Design the fixed barrel of a fire nozzle: 80 L/s at 0.8 MPa, 60 a year. The datum is the face of the cast elbow behind it, with distances along the flow.

- Elbow: bore 88 mm, waterway 76, six M6 threads on a 102 mm circle, first at 30 degrees. A loose spider plate in its bore must be held down at −10.
- A 6 mm bracket with an 89 mm hole shares the elbow's screws, in front of your part.
- Baffle: a 120 degree cone, 26 mm across at 196, widening forward to 70, on an 18 mm stem.
- Pattern sleeve: bore 88 mm. It slides on your part, covering 61 to 235 when forward and 26 to 200 when back. Water must not escape behind it, and metal must not rub.

Recoil is up to 3.6 kN, proof pressure 1.8 MPa, and the water is gritty.

The part is round throughout, so it is turned from 6061 tube.

A sealed 87.85 mm spigot enters the elbow by 10 mm and clamps the spider. The flange is 116 mm across and 10 thick. Proof pressure on the 88 mm bore makes 10.9 kN, or 1.8 kN for each M6 screw.

The bore narrows from 76 to 65 mm over 45 mm, gently enough to keep the flow attached. At 200 mm the lip flares to 84 mm, parallel to the baffle. The 11 mm gap between them gives 2,060 mm², which passes 82 L/s at 40 m/s before losses.

The barrel is 87.5 mm in diameter, 0.25 mm clear of the sleeve all round. Two grooves 121 mm apart hold PTFE guide strips, and an O-ring sits just behind the front one. Guides at 65 and 186 mm, and the seal at 175, stay under the sleeve at both ends of its stroke.

The model, in CadQuery:

```python
"""Nozzle body. Z runs with the flow, and the elbow's face, the brief's datum, lies at Z = 105: take 105 off each Z for the brief's distances.
In order along Z: spigot, flange, the barrel that the sleeve slides on, with two guide rings 121 apart and one seal, and the flared lip."""

import math
import cadquery as cq

CLEARANCE = {3: 3.4, 4: 4.5, 5: 5.5, 6: 6.6, 8: 9, 10: 11, 12: 13.5, 16: 17.5, 24: 25}
GROOVE_W = 4.1
GROOVE_DEPTH = 2.35
RUNNING_GLAND = 2.6  # from the groove's floor to the bore, where a ring turns or slides: a squeeze of 13%
WATERWAY = 76
SEAL_D = 88
NOZZLE_S = 105
NOZZLE_FLANGE_D, NOZZLE_FLANGE_T, NOZZLE_PCD, LIP_S, OUTLET_D = 116, 10, 102, 305, 65
SPIDER_T = 12
SPIDER_S = 83
FOG_ANGLE = 120
SLEEVE_S = 166
BARREL_D, GUIDE_RING = 87.5, (84.95, 87.95, 9.5)
BRACKET_S = NOZZLE_S + NOZZLE_FLANGE_T


def groove(d, root, z, width):
    """The corners (diameter, z) of a groove on a shaft of d, rising from z."""
    return [(d, z), (root, z), (root, z + width), (d, z + width)]


NOSE_D = SEAL_D - 0.15
RUNNING_ROOT = SEAL_D - 2 * RUNNING_GLAND
NOZZLE_GROOVE, BARREL_GROOVE, GUIDE_GROOVES = SPIDER_S + SPIDER_T + 3, LIP_S - 25, (SLEEVE_S + 4, LIP_S - 14)


def fog_rise(widening):
    """The length of a cone at the fog's angle that widens by so much."""
    return widening / 2 / math.tan(math.radians(FOG_ANGLE / 2))


start, (root, _, wide) = SPIDER_S + SPIDER_T, GUIDE_RING
rear, front = (groove(BARREL_D, root, z, wide + 0.2) for z in GUIDE_GROOVES)

# The half section, as (diameter, z)
profile = [
    (WATERWAY, start),
    (NOSE_D - 2 * 0.8, start),
    (NOSE_D, start + 0.8),
    *groove(NOSE_D, NOSE_D - 2 * GROOVE_DEPTH, NOZZLE_GROOVE, GROOVE_W),
    (NOSE_D, NOZZLE_S),
    (NOZZLE_FLANGE_D - 2 * 0.5, NOZZLE_S),
    (NOZZLE_FLANGE_D, NOZZLE_S + 0.5),
    (NOZZLE_FLANGE_D, BRACKET_S - 0.5),
    (NOZZLE_FLANGE_D - 2 * 0.5, BRACKET_S),
    (BARREL_D, BRACKET_S),
    *rear,
    *groove(BARREL_D, RUNNING_ROOT, BARREL_GROOVE, GROOVE_W),
    *front,
    (BARREL_D, LIP_S - 1),
    (BARREL_D - 2 * 1, LIP_S),
    (OUTLET_D + 19, LIP_S),
    (OUTLET_D, LIP_S - fog_rise(19)),
    (OUTLET_D, 170),
    (WATERWAY, 125),
]

body = (
    cq.Workplane("XZ")
    .polyline([(d / 2, z) for d, z in profile])
    .close()
    .revolve(360, (0, 0), (0, 1))
)

screw_holes = (
    cq.Workplane("XY", origin=(0, 0, BRACKET_S))
    .polarArray(NOZZLE_PCD / 2, 30, 360, 6)
    .circle(CLEARANCE[6] / 2)
    .extrude(-NOZZLE_FLANGE_T)
)

result = body.cut(screw_holes)
```
